One plate design is to mount the same 3 kW motor in two places in a robot's wrist, so we need 200 a year.

The motor has a 130 mm square flange, a pilot of 110 x 3 and four M8 x 25 screws on a 145 circle that pass 12 mm of flange. Both hosts offer a 174 bore and a flat face at least 211 across, with twelve M8 places on a 188 circle, the first 15° from a line through the shaft's centre, parallel to two sides of the motor's flange.

In the first place the plate holds the motor, with 54 N m at peak, and closes a room of greased gears. In the second it is also clamped between the robot's hand and a reducer, whose 170 mm nose stands 3 proud of its 210 flange. There it passes on a tilting moment of up to 6,000 N m and a torque of up to 3,900 N m about the shaft, and an 8 mm pin, parallel to the shaft, goes through it on the 188 circle, 90° from that line. Motor and reducer must share one axis.

Since motor and reducer must share an axis, everything that centres them is round. I turn the plate from hollow C45 bar, and finish the 110 bore for the motor and the recess for the reducer's nose in one chucking. The spigot has 0.1 play in its host, and can be turned in another, but true to the bore: in the first place it sets the motor's pinion to the gears.

It is 210 across and 18 thick, of which 5 is the 173.9 spigot. A recess in the back, 170 across and 3.5 deep, takes the reducer's nose with half a millimetre to spare, so the flanges meet on their flat rims.

Under the recess 14.5 mm remains. The motor's screws reach 13 into it, which holds them well and keeps their ends off the reducer. Their holes go through, so threadlocker on them, and liquid gasket under the flanges of both plate and motor, keep the gear room's grease in.

Twelve 9 mm holes on the 188 circle serve both places. The tilting moment adds 4 x 6,000 / (12 x 0.188) = 10.6 kN to the most loaded screw, well under the 29 kN to which an M8 of class 12.9 is tightened. At a friction of 0.15 the twelve hold 12 x 29,000 x 0.15 x 0.094 = 4,900 N m against the torque of 3,900. A reamed 8 mm hole lets the pin through. The holes are drilled in a jig, and only the 210 rim is painted: paint would jam the fits and creep under the screws' load.

The model, in build123d:

```python
"""Motor plate."""

import math
from typing import NamedTuple
from build123d import *

LEAD_IN = 0.8                # chamfer on seats and spigots
PLAY = 0.1                   # clearance of a spigot in a large seat that is milled round, off the spigot
REAMER_ROOM = 0.5            # drilled beyond a reamed hole
DOWEL = (8, 20)
DOWEL_DEPTH = 12
PITCH = {3: 0.5, 4: 0.7, 5: 0.8, 6: 1, 8: 1.25, 10: 1.5, 12: 1.75, 16: 2, 20: 2.5}
FINE_PITCH = 1.5             # of fine threads
TAP_DRILL = {3: 2.5, 4: 3.3, 5: 4.2, 6: 5, 8: 6.8, 10: 8.5, 12: 10.2, 16: 14, 20: 17.5}
CLEARANCE = {3: 3.4, 4: 4.5, 5: 5.5, 6: 6.6, 8: 9, 10: 11, 12: 13.5, 16: 17.5}
COUNTERBORE = {5: 10, 6: 11, 8: 15, 10: 18, 12: 20, 16: 26}
COUNTERSINK = 2.24           # ISO 10642 head, times the thread
X = Vector(1, 0, 0)
Z = Vector(0, 0, 1)


def frame(at, out, x=None):
    """A place whose z points along out."""
    return Location(Plane(origin=at, x_dir=x or (Z if abs(out.X) > 0.99 else X), z_dir=out))


def point(place, *p):
    return (place * Location(Vector(*p))).position


def heading(place, way):
    return point(place, way) - place.position


def polar(r, angle, z=0):
    return Vector(r * math.cos(math.radians(angle)), r * math.sin(math.radians(angle)), z)


def radial(spot, centre=Vector()):
    """A place at the spot whose x points away from the centre."""
    return Pos(spot) * Rot(0, 0, math.degrees(math.atan2(spot.Y - centre.Y, spot.X - centre.X)))


def ring(circle, count, z=0, start=0):
    """Even spots on a bolt circle."""
    return [polar(circle / 2, start + 360 * k / count, z) for k in range(count)]


def outline(corners):
    """A face through corners (u, v) or (u, v, radius)."""
    spots, runs = [Vector(c[0], c[1]) for c in corners], []
    for k, c in enumerate(corners):
        p = spots[k]
        if len(c) < 3:
            runs.append([p])
            continue
        a, b = (spots[k - 1] - p).normalized(), (spots[(k + 1) % len(spots)] - p).normalized()
        half = math.acos(a.dot(b)) / 2
        leg, crown = c[2] / math.tan(half), c[2] / math.sin(half) - c[2]
        runs.append([p + a * leg, p + (a + b).normalized() * crown, p + b * leg])
    edges = []
    for run, following in zip(runs, runs[1:] + runs[:1]):
        edges += [Edge.make_three_point_arc(*run)] if len(run) == 3 else []
        edges.append(Edge.make_line(run[-1], following[0]))
    face = Face(Wire(edges))
    return face if face.normal_at().Z > 0 else -face


def turned(profile, place=Location()):
    """A profile of (r, z) or (r, z, fillet) revolved about the z of place."""
    with BuildPart() as part:
        revolve(Plane.XZ * outline(profile), Axis.Z)
    return place * part.part


def broken(profile, size=LEAD_IN, within=1000, sharp=()):
    """The profile, anticlockwise, with a chamfer on each square outside corner within that radius."""
    out = []
    for before, p, after in zip(profile[-1:] + profile, profile, profile[1:] + profile[:1]):
        a, b = Vector(*before) - Vector(*p), Vector(*after) - Vector(*p)
        if 0 < p[0] < within and p not in sharp and abs(a.dot(b)) < 1e-6 and b.cross(a).Z > 0 and min(a.length, b.length) > 2.2 * size:
            out += [(p[0] + v.X * size, p[1] + v.Y * size) for v in (a.normalized(), b.normalized())]
        else:
            out.append(p)
    return out


class Holes(NamedTuple):
    """Like holes, drilled from spots along way. A counterbore rises behind the spot."""
    spots: list
    way: Vector
    d: float
    depth: float
    thread: float = 0        # tapped so deep
    counterbore: tuple = ()  # diameter, height
    countersink: float = 0
    through: bool = False
    reamed: bool = False
    fine: bool = False

    @property
    def pitch(self):
        return FINE_PITCH if self.fine else PITCH[self.d]

    @property
    def tap_drill(self):
        return self.d - FINE_PITCH if self.fine else TAP_DRILL[self.d]

    def solids(self):
        r = self.d / 2
        if self.thread and not self.through:
            core = self.tap_drill / 2
            wall = [(r, 0), (r, -self.thread), (core, -self.thread), (core, -self.depth)]
        elif self.reamed and not self.through:
            wall = [(r, 0), (r, -self.depth), (r - 0.1, -self.depth), (r - 0.1, -self.depth - REAMER_ROOM)]
        else:
            wall = [(r, 0), (r, -self.depth)]
        if self.countersink:
            mouth = [(0, 1), (self.countersink / 2, 1), (self.countersink / 2, 0), (r, r - self.countersink / 2)]
        elif self.counterbore:
            mouth = [(0, self.counterbore[1]), (self.counterbore[0] / 2, self.counterbore[1]), (self.counterbore[0] / 2, 0), (r, 0)]
        else:
            mouth = [(0, 1), (r, 1)]
        cutter = turned(mouth + wall[1:] + [(0, wall[-1][1])])
        return [place * cutter for place in self.places()]

    def places(self):
        return [frame(p, -self.way, Plane(p, z_dir=self.way).x_dir) for p in self.spots]

    def listed(self):
        return [{"male": False, "d": self.d, "pitch": self.pitch, "from": p, "to": p + self.way * self.thread} for p in self.spots]


def tapped(spots, way, d, length, wall=0):
    """Tapped holes for screws that go in by length; through, if the wall is given."""
    if wall:
        return Holes(spots, way, d, wall + 1, wall, through=True)
    return Holes(spots, way, d, length + 5 * PITCH[d], length + 2 * PITCH[d])


def dowel_hole(at):
    """The hole for a dowel that is pressed into the neighbour."""
    return Holes([at.position], heading(at, Z), DOWEL[0], DOWEL[1] - DOWEL_DEPTH + 1, reamed=True)


class Screws(NamedTuple):
    """Like screws. Their heads bear at spots, and they pass through grip before their thread holds."""
    d: int
    length: int
    grip: float
    spots: list
    way: Vector = -Z
    sunk: float = 0          # height of the counterbore
    flush: bool = False      # countersunk

    def at(self, place):
        return self._replace(spots=[point(place, p) for p in self.spots], way=heading(place, self.way))

    def holes(self, depth=None):
        return Holes(self.spots, self.way, CLEARANCE[self.d], (depth or self.grip) + 1, through=True,
                     counterbore=(COUNTERBORE[self.d], self.sunk) if self.sunk else (), countersink=COUNTERSINK * self.d * self.flush)

    def threads(self, wall=0):
        return tapped([p + self.way * self.grip for p in self.spots], self.way, self.d, self.length - self.grip, wall)

    @property
    def name(self):
        return f"{'Flush screw' if self.flush else 'Screw'} M{self.d}x{self.length}"


def cutters(features, *stock):
    return [solid for feature in features for solid in feature.solids(*stock)]


class Motor(NamedTuple):
    """An AC servo. Its flange is at z = 0, the shaft points to +z, and the plug and key lie on +x."""
    side: float
    length: float
    flange: float
    notch: float             # corner relief for the screws
    pilot: float
    circle: float
    screw: int
    shaft: float
    shaft_length: float
    key: tuple               # width, height, length, depth in the shaft
    cap: tuple               # encoder cap: diameter, length

    def screws(self, length):
        return Screws(self.screw, length, self.flange, ring(self.circle, 4, -self.flange, 45), Z)

    @property
    def key_z(self):
        return self.shaft_length - 3 - self.key[2] / 2

    @property
    def key_top(self):
        return self.shaft / 2 - self.key[3] + self.key[1]

    @property
    def key_place(self):
        return frame((self.shaft / 2 - self.key[3], 0, self.key_z), X, Z)

    @property
    def encoder_plug(self):
        return Vector(self.side / 2 + 42, 0, -self.length - 18)

    def keyway(self, low, high):
        """DIN 6885 keyway in a hub."""
        return Pos(0, -self.key[0] / 2, low) * Solid.make_box(self.key_top + 0.3, self.key[0], high - low)


SMALL = Motor(130, 192, 12, 23, 110, 145, 8, 24, 55, (8, 7, 32, 4), (104, 18))


class Reducer(NamedTuple):
    """A cycloidal reducer with its own main bearings and seal. The case flange seats at z = 0."""
    flange: tuple            # radius, thickness
    body: tuple              # radius, from, to
    carrier: tuple           # radius, from, to
    input: tuple             # bore radius, radius, from, to

    @property
    def waist(self):
        """The z range of the pin ring."""
        low, high = self.body[1:]
        return low + 0.35 * (high - low), low + 0.6 * (high - low)


REDUCER_6 = Reducer((105, 48), (85, -3, 63), (75, 0, 68), (0, 22, 0, 55))
SMALL_MOTOR_SCREWS = SMALL.screws(25)
PLATE_R, PLATE_THICK, PLATE_SPIGOT = 105, 18, (174, 5)
PLATE_BOLTS = (188, 12, 15)                          # circle, count, first angle
PLATE_SCREWS = Screws(8, 25, PLATE_THICK - PLATE_SPIGOT[1], ring(*PLATE_BOLTS[:2], PLATE_THICK, PLATE_BOLTS[2]))
PLATE_PROFILE = broken([(SMALL.pilot / 2, 0), ((PLATE_SPIGOT[0] - PLAY) / 2, 0), ((PLATE_SPIGOT[0] - PLAY) / 2, PLATE_SPIGOT[1]), (PLATE_R, PLATE_SPIGOT[1]), (PLATE_R, PLATE_THICK),
                        (REDUCER_6.body[0], PLATE_THICK), (REDUCER_6.body[0], PLATE_THICK - 3.5), (SMALL.pilot / 2, PLATE_THICK - 3.5)])
HAND_DOWEL = radial(Vector(0, -PLATE_BOLTS[0] / 2, PLATE_SPIGOT[1]))           # the pin from the hand, through the plate and into the reducer's case
PLATE_HOLES = [PLATE_SCREWS.holes(), SMALL_MOTOR_SCREWS.threads(PLATE_THICK - 3.5), dowel_hole(HAND_DOWEL)._replace(depth=PLATE_SCREWS.grip + 1, through=True)]
profile = PLATE_PROFILE
holes = PLATE_HOLES

with BuildPart() as part:
    add(turned(profile))
    add(cutters(holes), mode=Mode.SUBTRACT)

result = part.part
```
